A live copper bar runs up the middle of our panel, close to the earthed steel back wall. Design the insulation between them, as a unit that repeats every 76.2 mm so that it suits panels of any length. One panel takes five: 30,000 a year.

Heights are from the wall, x and y from the unit's middle. The bar is 56 mm wide and lies at a height of 2 to 4.5 mm. It has a window 27 mm wide from y -40 to y +6. A plastic deck covers the bar. It has a 5.3 mm hole at x 0, y -8.2, with a ledge at height 12.5 to catch on. Its side walls stand at x ±60.5, and its ribs press down at x ±46.

Bare live metal must keep 12.7 mm from earthed metal, also along any joint. The unit is pushed on from behind by hand, before the panel goes into its box. The bar may run 50 K above the air.

The space behind the bar is only 2 mm, far below 12.7, so solid insulation must fill it, and the joints between units need care. The part is a plate 120 x 76 x 2 mm, injection moulded in flame-retardant glass-filled PBT.

Each end is stepped to half thickness, and a 12 mm tongue lies under the next plate. With a 0.2 mm seam, a path through the joint is then 1 + 11.8 + 1 = 13.8 mm long, more than the 12.7 required. A butt joint would leave only 2 mm.

Two ribs, 2.3 mm high at x ±36, stand between the bar's edge and the deck's ribs. They lengthen the surface path from the bar to the plate's edge from 32 to over 36 mm.

One split post, 5 mm wide, passes through the bar's window and snaps into the deck, so no metal screw comes near the bar. Its barb is 6 mm wide and catches 0.1 mm above the ledge. A 2.4 mm slit lets the prongs close; the mould needs slides for the barb.

The part in CadQuery (millimetres):

```python
"""Rear insulator."""

import cadquery as cq

SIDES = (-1, 1)
DRAFT = 0.5
SPACE = 25.4
MODULE = 3 * SPACE
SEAM = 0.1
LAP = 12
POST_Y = -8.2
POST_D = 5
POST_FLATS = 3.4
POST_LEDGE = 12.5
POST_SLIT = 2.4
INSULATOR_X, INSULATOR_T, CREEP_RIB_X, CREEP_RIB_T = 60, 2, 36, 1.4
BUS_T = 2.5

y0 = SEAM - MODULE / 2
y1 = MODULE / 2 - SEAM

# plate with a half-thickness lap along each long edge
plate = (
    cq.Workplane("YZ")
    .polyline([
        (y0, INSULATOR_T / 2),
        (y0 + LAP, INSULATOR_T / 2),
        (y0 + LAP, 0),
        (y1 + LAP, 0),
        (y1 + LAP, INSULATOR_T / 2),
        (y1, INSULATOR_T / 2),
        (y1, INSULATOR_T),
        (y0, INSULATOR_T),
    ])
    .close()
    .extrude(INSULATOR_X, both=True)
)

ribs = (
    cq.Workplane("XY", origin=(0, 0, INSULATOR_T))
    .pushPoints([(s * (CREEP_RIB_X + CREEP_RIB_T / 2), 0) for s in SIDES])
    .rect(CREEP_RIB_T, y1 - y0)
    .extrude(BUS_T - 0.2, taper=DRAFT)
)

post_top = POST_LEDGE + 0.6 + 2.5
post = (
    cq.Workplane("XZ", origin=(0, POST_Y, 0))
    .polyline([
        (0, INSULATOR_T),
        (POST_D / 2, INSULATOR_T),
        (POST_D / 2, POST_LEDGE + 0.1),
        ((POST_D + 1) / 2, POST_LEDGE + 0.1),
        ((POST_D + 1) / 2, POST_LEDGE + 0.6),
        ((POST_D - 0.6) / 2, post_top),
        (0, post_top),
    ])
    .close()
    .revolve(360, (0, 0, 0), (0, 1, 0))
)

# flats let the closed prongs through the socket
flats = (
    cq.Workplane("XY", origin=(0, POST_Y, 0))
    .rect(2 * POST_D, POST_FLATS)
    .extrude(POST_LEDGE + 4)
)
slit = (
    cq.Workplane("XY", origin=(0, POST_Y, 0))
    .rect(POST_SLIT, 2 * POST_D)
    .extrude(POST_LEDGE + 4)
)
post = post.intersect(flats).cut(slit)

result = plate.union(ribs).union(post)
```
